The motor cover of our rotary table has a floor of 2 mm steel sheet, 930 x 1,496 mm, weighing 22 kg. The cover's walls carry it, 1,496 mm apart, and it hangs 40 mm above the machine's saddle, which it must not touch. Design a stiffener for it; three lie across the floor, on its upper side.

Each carries a third of the sheet and itself. There is no other load. The lowest fitting above the ribs hangs 30 mm over the sheet.

Water that finds its way in leaves by a single 40 mm hole, which lies between two of the ribs. It has to get there from every part of the floor. Yearly need: 60 pieces.

Taken as a plain strip between the walls, the bare sheet would sag about 70 mm under its own weight, more than the 40 mm below it. The stiffener has little to carry but must be stiff, so I bend an angle of 25 x 25 mm from 2 mm DC01.

One leg lies on the floor for welding and the other stands up. A third of the sheet and the rib weigh 8.4 kg, or 82 N. The sag is then 5 x 82 x 1,496³ / (384 x 210,000 x 5,800) = 3 mm. The standing leg stays 5 mm below the lowest fitting.

The rib is 1,460 mm long, so centred it stops 18 mm short of each wall. That alone wouldn't drain the floor: it sags most in the middle, so the rib's ends lie about 3 mm higher, and water would stay up to that deep in the bays without the hole. So the rib has a notch at mid-length, 20 mm wide, cut through the whole lying leg and 5 mm up the standing one, and left free of weld. The strip of 20 x 2 mm that remains there takes the bending moment of 82 x 1,496 / 8 = 15,300 N mm at 115 MPa, which DC01 bears. The notch adds 0.3 mm to the sag, which makes 3.3 mm of the 40 mm below the floor. The floor's hole lies 248 mm off mid-length, and so 0.5 mm above the lowest place. I ask the floor's designer to move it to mid-length.

Sheet of the floor's own thickness welds to it evenly. The piece is laser cut, bent once, and painted after welding, so the paint isn't burnt.

The part in CadQuery (millimetres):

```python
"""Floor rib."""

import cadquery as cq

COVER_T = 2
FLOOR_RIB = 25
FLOOR_RIB_Y = (-480, 980)
DRAIN_NOTCH = (20, 5)  # width, height up the standing leg


def angle_section(leg_u, leg_v, t, plane):
    """Sheet bent square at an inside radius of one thickness, its heel at the origin."""
    return (
        cq.Workplane(plane)
        .moveTo(2 * t, 0)
        .lineTo(leg_u, 0)
        .lineTo(leg_u, t)
        .lineTo(2 * t, t)
        .tangentArcPoint((t, 2 * t), relative=False)
        .lineTo(t, leg_v)
        .lineTo(0, leg_v)
        .lineTo(0, 2 * t)
        .tangentArcPoint((2 * t, 0), relative=False)
        .close()
    )


rib = angle_section(FLOOR_RIB, FLOOR_RIB, COVER_T, "XY").extrude(FLOOR_RIB_Y[1] - FLOOR_RIB_Y[0])
# water passes at mid-length, where the floor sags most; no weld here
middle = (0, 0, (FLOOR_RIB_Y[1] - FLOOR_RIB_Y[0]) / 2)
rib = rib.cut(cq.Workplane("XY", origin=middle).box(3 * FLOOR_RIB, 2 * DRAIN_NOTCH[1], DRAIN_NOTCH[0]))

result = rib
```
